In a crawler's two-speed gearbox, this gear brings the fast train's drive to the output shaft, which has a 13 mm hexagon. It meshes with an idler of 24 teeth, module 1.5 and 6 mm width, whose axis is 36 mm away. Measured inward from the shaft's outer bearing, the idler lies from 0.3 to 6.3 mm, a wall with a 22 mm hole from 6.5 to 8.5, and the next hub on the shaft begins at 10 mm. The torque reaches 3.9 N m at 55 rpm; in slow gear it turns along unloaded. It runs in grease, in a pocket 52 mm across, and 240 are made a year.

The idler settles the teeth: at 36 mm and module 1.5 the two gears share 48 teeth, so this one has 24. At its 18 mm pitch radius, 3.9 N m gives 217 N on a tooth. With a form factor of 0.34, bending is 217 / (6 × 1.5 × 0.34) = 71 MPa, which is light work for 42CrMo4.

I turn the blank from bar, broach the 13 mm hexagon and hob the teeth. They are 6 mm wide, the same as the idler's.

A hub on one side, 19 mm across, goes through the wall's 22 mm hole with 1.5 mm all round and reaches the next hub at 10 mm. No separate spacer is needed. The other face stays 0.3 mm short of the bearing, so the parts on the shaft are never squeezed between its two bearings. Outside the hexagon's corners the hub still has 2 mm of wall.

The part in build123d (millimetres):

```python
"""Fast wheel."""

import math
from build123d import *

def polar(radius, angle, about=(0, 0)):
    return about[0] + radius * math.cos(math.radians(angle)), about[1] + radius * math.sin(math.radians(angle))


EDGE = 0.3  # turned edges are broken by this
BACKLASH = 0.06  # off each tooth, times the module
CHANGE_MODULE = 1.5
CHANGE_WIDTH = 6
CHANGE_TEETH = {"slow": (16, 32), "fast": (24, 24)}  # pinion and wheel
CORE_T = 20
PLATE_T = 2
HUB_HALF = 8.5
GEAR_POCKET = 6.5
GEAR_BACK = CORE_T / 2 + PLATE_T + GEAR_POCKET  # from the output shaft's middle to its bearings
DRIVE_HEX = 13


def outline(*corners):
    """A face through corners (x, y) or (x, y, radius)."""
    points, runs = [Vector(*c[:2]) for c in corners], []
    for k, (point, corner) in enumerate(zip(points, corners)):
        back, on = (points[k - 1] - point).normalized(), (points[(k + 1) % len(points)] - point).normalized()
        radius, half = corner[2] if len(corner) > 2 else 0, math.radians(back.get_angle(on)) / 2
        leg = radius / math.tan(half)
        runs.append([point + back * leg, point + (back + on).normalized() * (radius / math.sin(half) - radius), point + on * leg] if radius else [point])
    edges = [Edge.make_three_point_arc(*run) for run in runs if len(run) == 3]
    edges += [Edge.make_line(a[-1], b[0]) for a, b in zip(runs, runs[1:] + runs[:1]) if (a[-1] - b[0]).length > 1e-6]
    face = Face(Wire(edges))
    return face if face.normal_at().Z > 0 else -face


def section(*corners, edge=EDGE):
    """Half the section of a turned piece: corners (r, z) or (r, z, radius). Square outer corners are broken."""
    area = sum(a[0] * b[1] - a[1] * b[0] for a, b in zip(corners, corners[1:] + corners[:1]))
    points, broken = [Vector(*c[:2]) for c in corners], []
    for k, (point, corner) in enumerate(zip(points, corners)):
        back, on = points[k - 1] - point, points[(k + 1) % len(points)] - point
        square = len(corner) == 2 and point.X > 0 and abs(back.dot(on)) < 1e-6 and on.cross(back).Z * area > 0
        if edge and square and min(back.length, on.length) > 2.5 * edge:
            broken += [tuple(point + way.normalized() * edge)[:2] for way in (back, on)]
        else:
            broken.append(corner)
    return Plane.XZ * outline(*broken)


def hexagon(flats):
    return outline(*[polar(flats / math.sqrt(3), 60 * k) for k in range(6)])


def flank(teeth, module, steps=3):
    """(radius, angle from the tooth's middle) up one involute flank, 20 degrees."""
    pitch, involute = teeth * module / 2, lambda angle: math.tan(angle) - angle
    base, root, tip = pitch * math.cos(math.radians(20)), pitch - 1.25 * module, pitch + module
    half = module * (math.pi / 2 - BACKLASH) / 2 / pitch + involute(math.radians(20))
    radii = [max(base, root) + (tip - max(base, root)) * k / (steps - 1) for k in range(steps)]
    points = [(r, math.degrees(half - involute(math.acos(min(base / r, 1))))) for r in radii]
    return [(root, points[0][1])] * (root < base) + points


def toothed(teeth, module):
    """The outline of a spur gear, one tooth on +x."""
    side, edges = flank(teeth, module), []
    for middle in (360 * k / teeth for k in range(teeth)):
        up, down = ([polar(r, middle + way * a) for r, a in side] for way in (-1, 1))
        for points in (up, down):
            edges += [Edge.make_three_point_arc(*points[-3:])] + [Edge.make_line(*points[:2])] * (len(points) > 3)
        edges.append(Edge.make_three_point_arc(up[-1], polar(side[-1][0], middle), down[-1]))
        edges.append(Edge.make_three_point_arc(down[0], polar(side[0][0], middle + 180 / teeth), polar(side[0][0], middle + 360 / teeth - side[0][1])))
    face = Face(Wire(edges))
    return face if face.normal_at().Z > 0 else -face


def level(z):
    return Plane.XY.offset(z)


gear = "fast"

with BuildPart() as wheel:
    extrude(level(0.3) * toothed(CHANGE_TEETH[gear][1], CHANGE_MODULE), CHANGE_WIDTH)
    revolve(section((0, 0.3), (9.5, 0.3), (9.5, GEAR_BACK - HUB_HALF), (0, GEAR_BACK - HUB_HALF)), Axis.Z)
    extrude(hexagon(DRIVE_HEX), GEAR_BACK, mode=Mode.SUBTRACT)

result = wheel.part
```
